- Hides a monitor's leads under the lower link of its sprung arm.
- Datum: the link's rear pivot; the front one is 188 mm away. The link's underside is flat, 8 mm below the pivot line, with a floor 2.5 mm thick.
- The floor has four slots, centred 42 and 144 mm from the datum. Each is 6.6 mm long and 3.1 mm wide, with its outer edge 9.1 mm from the centre line.
- Room for a power and a video lead, each up to 6 mm thick, laid in after the arm is built.
- The link swings 46° up and down. A round neck of 17 mm radius stands upright below, its axis 30 mm behind the datum; the leads pass between the two.
- Removable by hand; indoors, wiped clean.
- 100,000 a year.

The link's own underside can close the duct, so the cover is just a U-shaped channel: ABS, 2 mm walls, 162 mm long, 18 mm wide and 17 mm deep. Inside it is 14 mm wide at the top and 15 mm deep, so two 6 mm leads lie side by side.

Four tongues, 6 mm long, rise through the slots and hook over the floor with 0.8 mm barbs. The barbs sit 2.6 mm up, which leaves 0.1 mm of play on the 2.5 mm floor. They point outward and the tongues continue the side walls, so the mould opens straight up and down without slides.

Both ends are raked at about 45°. With square ends, the lower rear corner would swing to within about 3 mm of the neck when the arm is fully down, and pinch the leads. Raked, it stays about 14 mm away.

The part in CadQuery (millimetres):

```python
"""Link cover. x runs forward from the link's rear pivot; z = 0 is the link's underside, 8 mm below that pivot."""

from math import radians, tan
import cadquery as cq

DRAFT = 1
SLOPE = tan(radians(DRAFT))
WALL = 2  # mouldings
BARB = 0.8
LINK_L = 188
LOW_WALL = 2.5
DUCT_FROM, DUCT_TO, DUCT_W, DUCT_DEEP, DUCT_HOOKS = 12, 174, 18, 17, (42, 144)


def channel_room(width, deep):
    top = width / 2 - WALL
    low = top - deep * SLOPE
    return (
        cq.Workplane("YZ")
        .polyline([(low, WALL - deep), (top, 0), (-top, 0), (-low, WALL - deep)])
        .close()
        .extrude(LINK_L)
        .edges("|X and <Z")
        .fillet(0.6)
    )


start = DUCT_FROM
end = DUCT_TO
width = DUCT_W
deep = DUCT_DEEP
rakes = (15.5, 17.5)
hooks = DUCT_HOOKS
catch = LOW_WALL + 0.1

y = width / 2
low = y - deep * SLOPE
side = (
    cq.Workplane("XZ")
    .polyline([(start, 0), (end, 0), (end, -1.5), (end - rakes[1], -deep), (start + rakes[0], -deep), (start, -1.5)])
    .close()
    .extrude(y, both=True)
)
result = (
    cq.Workplane("YZ", origin=(start, 0, 0))
    .polyline([(low, -deep), (y, 0), (-y, 0), (-low, -deep)])
    .close()
    .extrude(end - start)
    .edges("|X and <Z")
    .fillet(2.5)
    .cut(channel_room(width, deep))
    .intersect(side)
)

inner = y - WALL
tongue = [(inner, -catch - 1), (y, -catch - 1), (y, 0), (y + BARB, 0), (y + BARB, 0.4), (y - 0.5, 2.6), (inner + 0.15, 2.6)]
for x in hooks:
    flanks = (
        cq.Workplane("XZ")
        .polyline([(x - 3, 0), (x + 3, 0), (x + 2.8, 8), (x - 2.8, 8)])
        .close()
        .extrude(20, both=True)
    )
    hook = (
        cq.Workplane("YZ", origin=(x, 0, catch))
        .polyline(tongue)
        .close()
        .extrude(5, both=True)
        .intersect(flanks)
    )
    result = result.union(hook).union(hook.mirror("XZ"))
```
